When the water tank of a mopping robot slides home, a fixed fitting on the body has to open the tank's valve and take its water to a pump. From the inner face of the body's 2.6 mm wall, which has a slot 6.2 mm wide, open at the top and with its floor 3 mm below the valve's axis: the tank's wall begins at 3.3 mm and has a 5 mm hole for the way in; the valve's O-ring, 4 x 2 mm in a 7.5 mm seat, is centred at 6.7 mm, and behind it a 5 mm ball must be pushed back by 2.4 mm until its centre is at 10.9 mm, against a spring of about 1 N. On the inner side a silicone hose of 2.5 mm bore goes on; the owner pulls the tank out for every refill, and the yearly number is 200,000.

Three jobs lie on one axis: hold the hose, sit in the wall, and enter the valve. One ABS moulding does all three, and it bonds well to the body.

A flange 11 mm across bears on the wall's inner face and covers the slot by 2.4 mm on each side. A neck of 5.9 mm locates it in the slot.

The spigot is about 4.2 mm across. It leaves 1.66 mm in the seat for the ring's 2 mm cord, a squeeze of 17%. Its tip stands 8.55 mm from the wall's face, which puts the ball where it has to be, and is tapered to slip through the ring.

The ball would close the spigot's bore as it rests on the tip. A slot 1 mm wide and 1 mm deep across the tip lets the water in.

The barb swells from 3.0 to 3.7 mm, so the 2.5 mm hose grips it without a clip. Two jaws in the mould form it.

CAD program (CadQuery, mm):

```python
"""Water inlet. A barb, a flange that is bonded to the tank bay's wall, and the spigot, whose tip is slotted to let water past the ball.
The wall's inner face lies at z = -1.25, and z runs toward the tank."""

from math import radians, tan
import cadquery as cq

DRAFT = 0.6
HOSE_BORE = 1


def nipple(root, tip):
    """A barb for silicone hose of 2.5 x 3.5."""
    step = (root + tip) / 2
    bore = HOSE_BORE / 2
    root_bore = bore + (root - tip) * tan(radians(DRAFT))
    return (
        cq.Workplane("XZ")
        .polyline([(root_bore, root), (1.6, root), (1.6, step), (1.85, step), (1.5, tip), (bore, tip)])
        .close()
        .revolve(360, (0, 0), (0, 1))
    )


inlet = (
    cq.Workplane("XZ")
    .polyline([(0.7, -2.7), (5.5, -2.7), (5.5, -1.25), (2.95, -1.25), (2.9, 1.8), (2.13, 1.8), (2.08, 6.5), (1.55, 7.3), (1, 7.3)])
    .close()
    .revolve(360, (0, 0), (0, 1))
)
slot = cq.Workplane("XY", origin=(0, 0, 6.3)).rect(6, 1).extrude(1)
inlet = inlet.cut(slot).union(nipple(-2.7, -7.7))

result = inlet
```
